Design the last housing of a robot arm's wrist. One joint turns it from above; it holds the joint that turns the tool. The axes cross at the origin, z up, x toward the tool.

- Upper joint: its output sits on the housing at z = 33, with an Ø32 pilot, six M3 and one 3 mm dowel on Ø24. The arm's wires come down through its middle, in a bush that needs an Ø14 hole. The fixed Ø58 gear above needs an Ø60.5 bore. The neighbour's Ø67 rim is at z = 56.5.
- Tool joint: goes in from +x. Its flange seats at x = 22, six M3 on Ø52, in an Ø60.5 bore; its Ø45 body runs back to x = −26. The turning tool side starts at x = 47.5 and is Ø68.
- A cap closes the back behind x = −48 and the underside below about z = −5, as far as x = 19. Three M2 screws hold it at x = −48, 25.75 mm off the axis, at the top and 56° to either side. Round each screw an Ø3.4 brass sleeve stands 1.5 mm out of the cap and lands on the housing at x = −46.5.

A straight driver must reach the upper screws. Peak torque is 25 N m at each joint. 600 a year, painted.

Two crossed barrels with hollows behind their seats would waste most of a solid block. At 600 a year I cast it in A356 in a permanent mould, with two sand cores for the inside, and mill only seats, rims and threads.

The barrels follow their neighbours, Ø67 up and Ø68 along x, blended with an 11 mm radius. Walls are 4 mm as cast; beside the Ø60.5 bores 3.25 and 3.75 mm remain. Each barrel stops 1 mm short of the part that turns against it.

A ring 7.5 mm thick behind x = 22 carries the tool joint, with M3 threads of 2.5 diameters. The upper output sits on a 4.5 mm web; 25 N m gives each of its screws 25 / (6 × 0.012) = 350 N. Their heads lie on spot faces on the web's underside. With the cap off and the tool joint not yet in, a driver reaches them straight from below.

The rim stands 0.7 mm back from the cap, for a gasket.

The part in build123d (millimetres):

```python
"""Hand housing."""

import math
from functools import cache
from typing import NamedTuple
from build123d import *

WRIST_LENGTH = 120  # J4 to J6
FLANGE_REACH = 88  # J5 to the flange face
WRIST_D = 67
HAND_D = 68
CAST_WALL = 4
CAP_WALL = 2.5
SEAM = 1  # gap between two links
CAP_GAP = 0.7
TICK_L, TICK_W, TICK_DEPTH, TICK_BACK = 6, 1, 0.3, 4.5  # a joint's zero mark; from the rim to its middle
J5_SEAM = 64
J6_SEAM = 46.5
HAND_BACK = 58
HAND_BLEND_R = 11
HAND_CAP_SEAT = -48
HAND_CAP_LINE = [(HAND_CAP_SEAT, 60), (HAND_CAP_SEAT, -5, 8), (19, -8, 10), (19, -60), (-85, -60), (-85, 60)]
HAND_RIM_SIDE = (1, 1)
HAND_NECK_R = HAND_D / 2 - CAP_WALL - 0.3
NECK_FLATS = 48
LIGHT_RING_D = 57
LIGHT_RING_BORE = 46
LIGHT_R = (LIGHT_RING_D + LIGHT_RING_BORE) / 4
HAND_SCREWS = [(LIGHT_R * math.cos(math.radians(a)), LIGHT_R * math.sin(math.radians(a)), a) for a in (-56, 0, 56)]  # under the light ring
BOSS_FLOOR, LUG_DEPTH = 2, 12
LIMITER_L = 3.5
LIMITER_OUT = 1.5
COVER_GROWTH = 0.6  # each way along a long cover, from its middle screws
CAM_W, GEAR_SPIGOT, CUP_GAP = 6.4, 2.5, 0.5
SEAL_W = 3
SEAL_BACK_T = 0.8
WAVE_GAP = 0.6  # for the wave washer before the front bearing
BEARING_LIP_T = 1
RETAINER_T = 1
PLATE_T = 3  # the flanges of front carrier and motor housing
OUTPUT_T = 2
PILOT_DEPTH = 1.5
CABLE_HOLE_D = 14
SPOT_FACE = 1  # cast skin on a link's web, cut away under each screw
SEAT_T = 7.5  # the ring in a housing to which a cartridge is screwed
LOW_POST = 5
HIGH_POST = 7
THIN_BOARD = 1
SMALL_BOARD_D = 44
WINDING_HEAD = 3
RING_T = 3.4
READER_H, AIR_GAP = 0.9, 0.4  # each ring is set on a feeler over its own reader
PLAY = 0.04
LEAD_IN = 0.4


class Cartridge(NamedTuple):
    size: int  # of the strain wave gear
    gear_d: float
    gear_length: float
    cup_length: float
    bolt_circle: float
    bolt: int
    bolts: int
    race_d: float
    out_circle: float
    out_screw: int
    out_length: int
    web: float  # of the link on the output
    can_d: float
    stator_d: float
    stator_length: float
    rotor_d: float
    bearing: tuple  # name, outside, width, inner ring's outside
    brake_d: float
    brake_length: float
    board_d: float
    torque: tuple  # N m: joint rated, joint peak (the less of gear and motor), motor rated, brake
    grams: tuple  # gear, its output race, motor, brake

    bore = property(lambda c: c.gear_d + 2.5)
    bolt_seat = property(lambda c: c.gear_length - 12)
    seat = property(lambda c: c.gear_length + 2 * PLATE_T)
    pilot_d = property(lambda c: c.out_circle + 2 * c.out_screw + 2)
    flex_d = property(lambda c: round(c.size * 2.54, 1))
    spigot_d = property(lambda c: round(c.flex_d) + 3)
    nose_d = property(lambda c: c.race_d + 9.5)
    carrier_at = property(lambda c: c.gear_length - GEAR_SPIGOT)
    cup_end = property(lambda c: c.carrier_at - CUP_GAP)
    cup_at = property(lambda c: c.cup_end - c.cup_length)
    cam_at = property(lambda c: c.cup_end - CAM_W)
    washer_at = property(lambda c: c.carrier_at + SEAL_W + SEAL_BACK_T)
    front_bearing = property(lambda c: c.washer_at + WAVE_GAP)
    stator_at = property(lambda c: c.front_bearing + c.bearing[2] + 0.6)
    core_end = property(lambda c: c.stator_at + c.stator_length - WINDING_HEAD)
    rear_wall = property(lambda c: c.stator_at + c.stator_length + 1)
    rear_bearing = property(lambda c: c.rear_wall + BEARING_LIP_T)
    lip_d = property(lambda c: c.bearing[1] - 2.5)
    retainer_at = property(lambda c: c.rear_bearing + c.bearing[2])
    brake_at = property(lambda c: c.retainer_at + RETAINER_T)
    back = property(lambda c: c.brake_at + c.brake_length)
    encoder_at = property(lambda c: c.back + LOW_POST)
    drive_at = property(lambda c: c.encoder_at + THIN_BOARD + HIGH_POST)
    motor_ring_at = property(lambda c: c.encoder_at - READER_H - AIR_GAP - RING_T)
    output_ring_at = property(lambda c: c.encoder_at + THIN_BOARD + READER_H + AIR_GAP)
    tube_length = property(lambda c: c.output_ring_at + RING_T + 0.2)
    lead_r = property(lambda c: c.stator_d / 2 - 2.5)


SMALL = Cartridge(14, 58, 32, 23.5, 52, 3, 6, 36, 24, 3, 10, 4.5, 45, 40, 14, 24, ("6802", 24, 5, 17.9), 44, 10, SMALL_BOARD_D, (7.8, 25, 0.12, 0.15), (340, 40, 95, 90))


class Joint(NamedTuple):
    cartridge: Cartridge
    seam: float  # from the output face
    barrel_d: float
    housed: Location  # the cartridge in the link that holds it
    driven: Location  # the same in the link that it turns


def frame(origin, z, x):
    return Plane(origin, x, z).location


J5_PROUD = 21
J6_PROUD = 13
J5 = Joint(SMALL, J5_PROUD, WRIST_D, frame((0, 0, -J5_SEAM - J5_PROUD), (0, 0, 1), (-1, 0, 0)), frame((0, 0, WRIST_LENGTH - J5_SEAM - J5_PROUD), (0, 0, 1), (-1, 0, 0)))
J6 = Joint(SMALL, J6_PROUD, HAND_D, frame((J6_SEAM + SEAM / 2 + J6_PROUD, 0, 0), (-1, 0, 0), (0, 0, -1)), frame((0, 0, J6_SEAM + SEAM / 2 + J6_PROUD - FLANGE_REACH), (0, 0, -1), (1, 0, 0)))
PITCH = {2: 0.4, 2.5: 0.45, 3: 0.5, 4: 0.7, 5: 0.8, 6: 1, 8: 1, 10: 1, 12: 1, 18: 1, 25: 1.5, 30: 1.5}  # from M8 on, the fine threads of sockets and fittings
CLEARANCE = {2: 2.4, 2.5: 2.9, 3: 3.4, 4: 4.5, 5: 5.5, 6: 6.6}
REAM_RUN_OUT = 0.6
HEAD_D = {2: 3.8, 2.5: 4.5, 3: 5.5, 4: 7, 5: 8.5, 6: 10}
DOWN = (Align.CENTER, Align.CENTER, Align.MAX)
UP = (Align.CENTER, Align.CENTER, Align.MIN)
FLIP = Rot(180, 0, 0)


class Holes(NamedTuple):
    """Like holes, each going down the z axis of its place. kind: drilled, blind, flat, reamed, "reamed blind", sunk, tapped or "tapped through"."""

    places: list
    d: float
    depth: float
    kind: str = "drilled"

    def at(self, location):
        return self._replace(places=[location * place for place in self.places])


def drill(*groups):
    for places, d, depth, kind in groups:
        with Locations(*places):
            if kind == "sunk":
                Cone(d / 2 - depth, d / 2, depth, align=DOWN, mode=Mode.SUBTRACT)
            else:
                Cylinder(d / 2, depth, align=DOWN, mode=Mode.SUBTRACT)
            if kind == "tapped":
                Cylinder((d - PITCH[d]) / 2, depth + 2 * PITCH[d], align=DOWN, mode=Mode.SUBTRACT)
            if kind == "reamed blind":
                Cylinder(round(d - 0.2, 1) / 2, depth + REAM_RUN_OUT, align=DOWN, mode=Mode.SUBTRACT)


def circle(count, across, z, start=0, facing=1):
    """Places on a bolt circle that look along +z (facing 1) or -z."""
    return [Rot(0, 0, start + 360 * k / count) * Pos(across / 2, 0, z) * (FLIP if facing < 0 else Pos()) for k in range(count)]


def radial(count, r, z, start=0):
    return [Rot(0, 0, start + 360 * k / count) * Pos(r, 0, z) * Rot(0, 90, 0) for k in range(count)]


def outline(points, plane=Plane.XY):
    """A face through (x, y) corners; a third number rounds that corner."""
    with BuildSketch() as sketch:
        with BuildLine():
            Polyline(*[p[:2] for p in points], close=True)
        make_face()
        for p in points:
            if len(p) > 2:
                fillet(sketch.vertices().sort_by_distance(p[:2])[0], p[2])
    face = sketch.sketch.face()
    return plane * (face if face.normal_at().Z > 0 else -face)


def section(*points):
    """Half the section of a round piece through (diameter, z) corners; a third number chamfers that corner."""
    corners = [Vector(p[0] / 2, p[1]) for p in points]
    path = []
    for k, (p, corner) in enumerate(zip(points, corners)):
        beside = (corners[k - 1], corners[(k + 1) % len(corners)])
        path += [corner + (other - corner).normalized() * p[2] for other in beside] if len(p) > 2 else [corner]
    return outline([(v.X, v.Y) for v in path], Plane.XZ)


def cap_zone(line, shift=(0, 0)):
    """All that lies on a cap's side of its parting line."""
    with BuildPart() as zone:
        extrude(outline([(x + shift[0], z + shift[1], *r) for x, z, *r in line], Plane.XZ), amount=70, both=True)
    return zone.part


def opening(line, side, stock=0):
    """All that lies beyond a housing's rim; the casting has stock on it."""
    return cap_zone(line, [(CAP_GAP - stock) * way for way in side])


def neck(r, length):
    """What stands in that opening; its flats let the cutter reach the rim's corners."""
    with BuildPart() as boss:
        with BuildSketch():
            Circle(r)
            Rectangle(2 * r + 2, NECK_FLATS, mode=Mode.INTERSECT)
        extrude(amount=length)
    return boss.part


class Slot(NamedTuple):
    """A milled slot, down from its place and along that place's x; travel is each way from the middle."""

    place: Location
    width: float
    travel: float
    depth: float

    def room(self):
        return tongue(self.width, 2 * self.travel, -self.depth).moved(self.place * Pos(-self.travel, 0))


def zero_tick(joint, angle, side=1):
    """Engraved beside the seam, on the link that houses the joint (side 1) or the one that it turns."""
    link = joint.housed if side > 0 else joint.driven
    place = link * radial(1, joint.barrel_d / 2 + TICK_DEPTH, joint.seam + side * (SEAM / 2 + TICK_BACK), angle)[0]
    return Slot(place, TICK_W, (TICK_L - TICK_W) / 2, 2 * TICK_DEPTH)


class Cover(NamedTuple):
    """How a cover is screwed down: its seat (z is the way it lifts off), the screws' places on it, their size and length."""

    seat: Location
    spots: list
    screw: float
    length: float
    located: bool = True  # by a limiter round each screw
    fixed: tuple = ()  # a long cover is located at these screws; its other limiters stand in slots, so that it can shrink and grow
    shelf: float = 0  # from the seat to its underside, if the threads go through one

    def places(self, z=0):
        return [self.seat * Pos(x, y, z) * Rot(0, 0, way) for x, y, way in self.spots]

    hole_d = property(lambda c: c.screw + 2 * COVER_GROWTH if c.fixed else CLEARANCE[c.screw])
    limiter_d = property(lambda c: c.hole_d + c.screw / 2)
    pocket_d = property(lambda c: round(c.limiter_d + (0.3 if c.fixed else 0.2), 1))
    lug_d = property(lambda c: c.limiter_d + 3.7)
    recess_d = property(lambda c: c.limiter_d + 1.1)
    screw_seat = property(lambda c: LIMITER_L - LIMITER_OUT if c.located else BOSS_FLOOR)

    def holes(self):
        """The limiters stand on the machined floors of their pockets, and so set the gasket's squeeze."""
        thread = (self.shelf, "tapped through") if self.shelf else (self.length - self.screw_seat + 1, "tapped")
        return [Holes(self.places(), self.pocket_d, LIMITER_OUT, "flat"), Holes(self.places(), self.screw, *thread)]

    def slots(self):
        return [Slot(self.seat * Pos(x, y), self.pocket_d, COVER_GROWTH, LIMITER_OUT) for k, (x, y, _) in enumerate(self.spots) if k not in self.fixed]


HAND_CAP = Cover(frame((HAND_CAP_SEAT, 0, 0), (-1, 0, 0), (0, 0, 1)), HAND_SCREWS, 2, 8)


def tongue(width, reach, height, taper=0):
    """A boss that runs out along +x into a wall."""
    with BuildPart() as boss:
        with BuildSketch():
            with Locations((reach / 2, 0)):
                SlotCenterToCenter(reach, width)
        extrude(amount=height, taper=taper)
    return boss.part


def lugs(cover, depth=LUG_DEPTH, drop=0):
    """The cast lugs into which a cover's screws go."""
    return [tongue(cover.lug_d, 16, -depth).moved(place) for place in cover.places(-drop)]


def seat_bore(joint):
    c, mouth = joint.cartridge, joint.seam + SEAM / 2
    with BuildPart() as bore:
        revolve(section((0, mouth), (c.bore + 2 * LEAD_IN, mouth), (c.bore, mouth + LEAD_IN), (c.bore, c.seat), (c.can_d, c.seat, LEAD_IN), (c.can_d, c.seat + SEAT_T), (0, c.seat + SEAT_T)), Axis.Z)
    return bore.part.moved(joint.housed)


def bolt_places(c, z):
    return circle(c.bolts, c.bolt_circle, z, 180 / c.bolts, -1)


def seat_holes(joint):
    c = joint.cartridge
    return [Holes(bolt_places(c, c.seat), c.bolt, SEAT_T, "tapped through").at(joint.housed)]


def cup_plug(joint):
    """The stretch of a link's barrel that is left solid, to be bored into a cup over the gear."""
    depth = OUTPUT_T + joint.cartridge.web + SPOT_FACE
    return Solid.make_cylinder(joint.barrel_d / 2 - 0.2, joint.seam + depth + 5, Plane.XY.offset(-depth)).moved(joint.driven)


def cup_bore(joint):
    c, mouth, floor = joint.cartridge, joint.seam - SEAM / 2, PILOT_DEPTH - OUTPUT_T
    with BuildPart() as bore:
        revolve(section((0, mouth), (c.bore + 2 * LEAD_IN, mouth), (c.bore, mouth - LEAD_IN), (c.bore, floor), (c.pilot_d, floor), (c.pilot_d, -OUTPUT_T),
                        (CABLE_HOLE_D, -OUTPUT_T), (CABLE_HOLE_D, -OUTPUT_T - c.web - SPOT_FACE), (0, -OUTPUT_T - c.web - SPOT_FACE)), Axis.Z)
    return bore.part.moved(joint.driven)


def output_places(c, z, facing):
    return circle(6, c.out_circle, z, 30, facing)


def dowel_place(c, z, facing):
    return circle(1, c.out_circle, z, 180, facing)


def cup_holes(joint):
    c = joint.cartridge
    return [Holes(output_places(c, -OUTPUT_T, 1), CLEARANCE[c.out_screw], c.web + SPOT_FACE).at(joint.driven),
            Holes(dowel_place(c, -OUTPUT_T, 1), 3 + PLAY, c.web + SPOT_FACE, "reamed").at(joint.driven)]


def spot_faces(joint):
    c = joint.cartridge
    return Holes(output_places(c, -OUTPUT_T - c.web - SPOT_FACE, -1), HEAD_D[c.out_screw] + 1.5, SPOT_FACE, "flat").at(joint.driven)


HAND_TICKS = [zero_tick(J5, 270, -1), zero_tick(J6, 270)]
HAND_NECK = J6.housed * Pos(0, 0, SMALL.seat + SEAT_T) * FLIP


def hand_body(wall=0, stock=0):
    with BuildPart() as body:
        with BuildSketch(Plane((-HAND_BACK, 0, 0), (0, 0, -1), (1, 0, 0))):
            Circle(HAND_D / 2 - wall)
        extrude(amount=HAND_BACK + J6_SEAM + stock)
        if not wall:
            Cylinder(WRIST_D / 2, WRIST_LENGTH - J5_SEAM - SEAM / 2 + stock, align=UP)
            fillet(body.edges().filter_by(GeomType.BSPLINE), HAND_BLEND_R)
    return body.part


@cache
def hand_room(stock=0):
    """With the opening under the cap."""
    with BuildPart() as room:
        add(hand_body(CAST_WALL))
        Cylinder(WRIST_D / 2 - CAST_WALL, 40, align=UP)
        add([cup_plug(J5), *lugs(HAND_CAP, 9.5 + stock, -stock)], mode=Mode.SUBTRACT)
        split(bisect_by=Plane(J6.housed).offset(SMALL.seat + SEAT_T))
        add(opening(HAND_CAP_LINE, HAND_RIM_SIDE, stock))
        add(neck(HAND_NECK_R, SEAT_T).moved(HAND_NECK), mode=Mode.SUBTRACT)
    return room.part


with BuildPart() as hand:
    add(hand_body())
    add([hand_room(), cup_bore(J5), seat_bore(J6), *(tick.room() for tick in HAND_TICKS)], mode=Mode.SUBTRACT)
    drill(*cup_holes(J5), spot_faces(J5), *seat_holes(J6), *HAND_CAP.holes())

result = hand.part
```
